One side of a robot's wrist is carried by a reducer. The other side needs a hollow journal, with a drive shaft running through it.

All positions are along the bend axis, from the wrist's middle plane:
- The wrist body's face is at 24 mm, with a 39 mm bore and six M3 threads on a 50 mm circle.
- The arm holds a ball bearing 40 × 62 × 12 between 36 and 48 mm. Its 62 mm bore opens toward the wrist at 34 mm.
- The drive shaft is 8 mm across. A gear's hub ends at 21 mm and a pulley begins at 54 mm. The shaft needs a bearing 8 × 16 × 5 near each of them.

The bend reducer's bearing lies about 73 mm from this one. A roll peak of 43 N m and the weight of wrist and payload therefore load the journal with about 0.7 kN. It must run true, since both axes share it. Make 300 a year.

Everything here lies on one axis, so the piece is turned from 42CrMo4 bar and only its six screw holes are drilled on the mill. Strength isn't the question, with 0.7 kN on a 40 mm journal. Steel gives a hard seat for the bearing's inner ring.

A 39 mm spigot, 3 mm long, centres it in the wrist. A flange 58 mm across and 5 mm thick takes the M3 screws. Their heads end at 32 mm, 2 mm short of the arm, so they pass it freely as the wrist bends.

A 43.5 mm shoulder stops the ring at 36 mm, and the journal is 0.012 mm over 40 for a light press fit. The shaft's bearings sit in 16 mm pockets at the two ends, 27 mm apart between centres. The bore between them is 13 mm, which clears the shaft and gives both rings a shoulder. The end at 53 mm leaves 1 mm to the pulley.

The part in build123d (millimetres):

```python
"""Trunnion."""

import math
from typing import NamedTuple
from build123d import *

MITRE_BACK = 21
WRIST_HALF = 24
TIGHT = 0.012
PITCH = {3: 0.5, 4: 0.7, 5: 0.8, 6: 1, 8: 1.25, 10: 1.5, 12: 1.75, 16: 2}
TAP_DRILL = {3: 2.5, 4: 3.3, 5: 4.2, 6: 5, 8: 6.8, 10: 8.5, 12: 10.2, 16: 14}
CLEAR = {3: 3.4, 4: 4.5, 5: 5.5, 6: 6.6, 8: 9, 10: 11, 12: 13}
X, Y, Z = Vector(1, 0, 0), Vector(0, 1, 0), Vector(0, 0, 1)
CUT = Mode.SUBTRACT


def sin(degrees):
    return math.sin(math.radians(degrees))


def cos(degrees):
    return math.cos(math.radians(degrees))


def frame(origin, z, x=None):
    """A place whose z points that way."""
    return Plane(origin, x_dir=x or (Y if abs(Vector(z).X) > 0.99 else X), z_dir=z).location


ORIGIN = Location()


class Holes(NamedTuple):
    """Like holes, each drilled along -z of its place. kind: clear, blind, ream, dowel (blind, reamed), tap (blind) or nut (tapped through)."""
    places: list
    d: float
    depth: float
    kind: str = "clear"
    sink: tuple = (0, 0)  # counterbore: across, deep


def spots(place, points):
    return [place * Pos(u, v) for u, v in points]


def ring(place, circle, count, start=None):
    start = 180 / count if start is None else start
    return spots(place, [(circle / 2 * cos(a := start + k * 360 / count), circle / 2 * sin(a)) for k in range(count)])


def under(z):
    return frame((0, 0, z), -Z)


def lathed(points, place=ORIGIN):
    """The solid that a half section of (r, z) sweeps about z."""
    return Solid.revolve(Face(Wire.make_polygon([(r, 0, z) for r, z in points])), 360, Axis.Z).moved(place)


def drill(*patterns):
    """Cuts holes; blind ones end in the drill's point."""
    for h in patterns:
        r, wide = h.d / 2, h.sink[0] / 2
        points = [(0, 1), *([(wide, 1), (wide, -h.sink[1]), (r, -h.sink[1])] if wide else [(r, 1)]), (r, -h.depth)]
        if h.kind in ("tap", "dowel"):
            core, deep = (TAP_DRILL[h.d] / 2, h.depth + 2 * PITCH[h.d]) if h.kind == "tap" else (r - (0.05 if h.d <= 13 else 0.25), h.depth + 1)
            points += [(core, -h.depth), (core, -deep), (0, -deep - core * sin(20) / cos(20))]
        elif h.kind == "blind":
            points += [(0, -h.depth - r * sin(20) / cos(20))]
        else:
            points[-1:] = [(r, -h.depth - 0.5), (0, -h.depth - 0.5)]
        add([lathed(points, at) for at in h.places], mode=CUT)


def turned(start, outer, inner=(), edge=0.5):
    """The half section of a turned piece from z = start: steps (d, up to z) or cones (d, d, up to z), outside and inside, with outer corners chamfered."""
    def run(steps):
        points, z = [], start
        for *d, end in steps:
            points, z = points + [(d[0] / 2, z), (d[-1] / 2, end)], end
        return list(dict.fromkeys(points))
    sharp = run(outer) + run(inner or [(0, outer[-1][-1])])[::-1]
    points = []
    for a, p, b in zip(sharp[-1:] + sharp, sharp, sharp[1:] + sharp[:1]):
        la, lb = math.dist(a, p), math.dist(p, b)
        square = ((p[0] - a[0]) * (b[1] - p[1]) - (p[1] - a[1]) * (b[0] - p[0])) / la / lb > 0.95
        if square and p[0] and edge and min(la, lb) > 2 * edge:
            points += [tuple(p[i] + (q[i] - p[i]) * edge / n for i in (0, 1)) for q, n in ((a, la), (b, lb))]
        else:
            points.append(p)
    return points


TRUNNION_PILOT, TRUNNION_CIRCLE, TRUNNION_SEAT, TRUNNION_END = 39, 50, 36, 53
TRUNNION = turned(MITRE_BACK, [(TRUNNION_PILOT - 0.03, WRIST_HALF), (58, WRIST_HALF + 5), (43.5, TRUNNION_SEAT), (40 + TIGHT, TRUNNION_SEAT + 12), (24, TRUNNION_END)],
                  [(16, MITRE_BACK + 5), (13, TRUNNION_END - 5), (16, TRUNNION_END)], 0.3)
TRUNNION_HOLES = [Holes(ring(under(WRIST_HALF), TRUNNION_CIRCLE, 6), CLEAR[3], 5)]
profile = TRUNNION
holes = TRUNNION_HOLES
cuts = ()

with BuildPart() as piece:
    with BuildSketch(Plane.XZ):
        Polygon(*profile, align=None)
    revolve(axis=Axis.Z)
    for cut in cuts:
        add(cut, mode=CUT)
    drill(*holes)

result = piece.part
```
